In the pressure bottle of an underwater vehicle, a 350 mm long electronics tray is screwed to one end cap, and this part carries its free end; one is needed a year. The bottle's bore is 166 mm there, with 30 mm of room from the tray's end to the far cap's inner face and dry air inside. The tray's end flange has two 6.6 mm holes, 50 mm to each side of the bottle's axis and 20 mm below it, a small leak probe with one M4 screw belongs 70 mm below the axis, and the tray with its modules, about 2 kg, is slid in and out with this part attached.

A disc that fits the bore supports the tray in every direction and guides it in. I make it 165.4 mm across, which leaves 0.3 mm all round: enough to slide, too little for the tray to rattle far.

Acetal slides on titanium or steel without grease and doesn't scratch the bore on the way. The load is only about 1 kg at this end, so 10 mm of plate is ample, and it also gives the M4 thread for the leak probe a full 10 mm. With the disc in place, 20 of the 30 mm to the far cap remain for the screw heads.

Two 6.6 mm holes match the tray's flange. The probe sits 70 mm below the axis, near the bottom of the bore, where leaked water gathers first. A 60 mm hole opens the disc above its middle.

The probe is on the tray's side, and the disc lies on the floor of the bore. An unbroken rim would dam water that leaks in at the far cap: apart from what seeps through the narrow gap, it would have to rise 78 mm, to the 60 mm hole, before it got across. So the rim has a half-round notch at its lowest point, 10 mm wide and 5 mm deep, which lets the water through along the floor and still leaves 5.7 mm under the M4 thread.

One disc a year doesn't pay for a jig: outline and holes are milled from sheet in one clamping, and the M4 thread is tapped by hand.

The part in OpenSCAD (millimetres):

```openscad
// Tray support.

$fn = 256;

PLATE = 10;
CLEAR = 6.6;  // M6
TRAY_SCREWS = [[-50, -20], [50, -20]];
SUPPORT_D = 165.4;
PROBE_AT = [0, -70];
NOTCH_D = 10;  // half-round, at the rim's lowest point: water from the far cap passes it to the probe

// Circles of one diameter at each of the places.
module holes(diameter, places) {
    for (p = places)
        translate(p) circle(d = diameter);
}

// A flat piece on z = 0.
linear_extrude(height = PLATE)
    difference() {
        circle(d = SUPPORT_D);
        holes(60, [[0, 25]]);
        holes(CLEAR, TRAY_SCREWS);
        holes(4, [PROBE_AT]);
        holes(NOTCH_D, [[0, -SUPPORT_D / 2]]);
    }
```
